Two of these hold a rotary table's platter still while it is cut; that makes 3,000 a year. Each is pulled down by an M10 bolt with up to 3.25 kN, through a 16 mm shim, and must press the platter onto its seat.

Take the bolt's axis and the body's pad as datum. The pad reaches 12 mm outward from the axis and is 30 mm wide. Inward, the platter's rim, 200 mm across, begins at 11 mm. It has a groove whose floor is at 19 mm and which runs from 13 to 24 mm above the pad. T-nuts inside the rim turn past from 19 mm upward. Below the groove the rim carries an engraved scale that a loose block must never scratch. The bolt's head and shim need 18 mm, and all of it must stay under the platter's face, 42 mm above the pad.

The block is a small bridge: a heel on the pad, a lip in the groove and the bolt between them. The heel is 4 mm wide at the outer edge, centred 10 mm from the bolt, and the lip bears about 14.75 mm inward, so the platter gets 10 / 24.75 of the pull, 1.3 kN.

The lip is 5.5 mm thick and 30 mm wide; bending at its root is about 1,300 x 5.25 / 151 = 45 MPa. Its top is at 18.5 mm, so T-nuts pass over it. It ends 0.5 mm from the groove's floor, while the block's face stands 1.5 mm off the rim. A loose block therefore touches the groove before it reaches the scale.

Height is 21 mm, which leaves the bolt's head 3 mm below the platter's face. The section is constant with open steps, so I mill it from C45 bar, drill the 11 mm hole and plate it.

CAD program (FreeCAD, mm):

```python
"""Clamp block. X points away from the platter; the origin is on the bolt's axis, level with the heel."""

import FreeCAD as App
import Part
from FreeCAD import Vector

TABLE_Z = 106
EDGE = 0.5
CLEAR = {4: 4.5, 6: 6.6, 10: 11}
FACE_Z = 64
CLAMP_R = 111
CLAMP_W = 30
PAD_R = 123
TABLE_T = TABLE_Z - FACE_Z
SLOT_DEEP = 23
GROOVE_D = 184
SCALE_W = 13
CLAMP_T, CLAMP_IN_R, CLAMP_LIP_R, HEEL_W, HEEL_H = 21, 101.5, GROOVE_D / 2 + EDGE, 4, 1  # the groove's floor keeps a loose block off the scale
CLAMP_LIP_TOP = TABLE_T - SLOT_DEEP - EDGE  # T-nuts pass over the lip

lip, inner, outer = CLAMP_LIP_R - CLAMP_R, CLAMP_IN_R - CLAMP_R, PAD_R - CLAMP_R
points = [(outer, 0), (outer, CLAMP_T), (inner, CLAMP_T), (inner, CLAMP_LIP_TOP), (lip, CLAMP_LIP_TOP),
          (lip, SCALE_W), (inner, SCALE_W), (inner, HEEL_H), (outer - HEEL_W, HEEL_H), (outer - HEEL_W, 0), (outer, 0)]
profile = Part.Face(Part.makePolygon([Vector(x, -CLAMP_W / 2, z) for x, z in points]))
block = profile.extrude(Vector(0, CLAMP_W, 0))
block = block.cut(Part.makeCylinder(CLEAR[10] / 2, CLAMP_T + 2, Vector(0, 0, -1)))

result = block
Part.show(result)
```
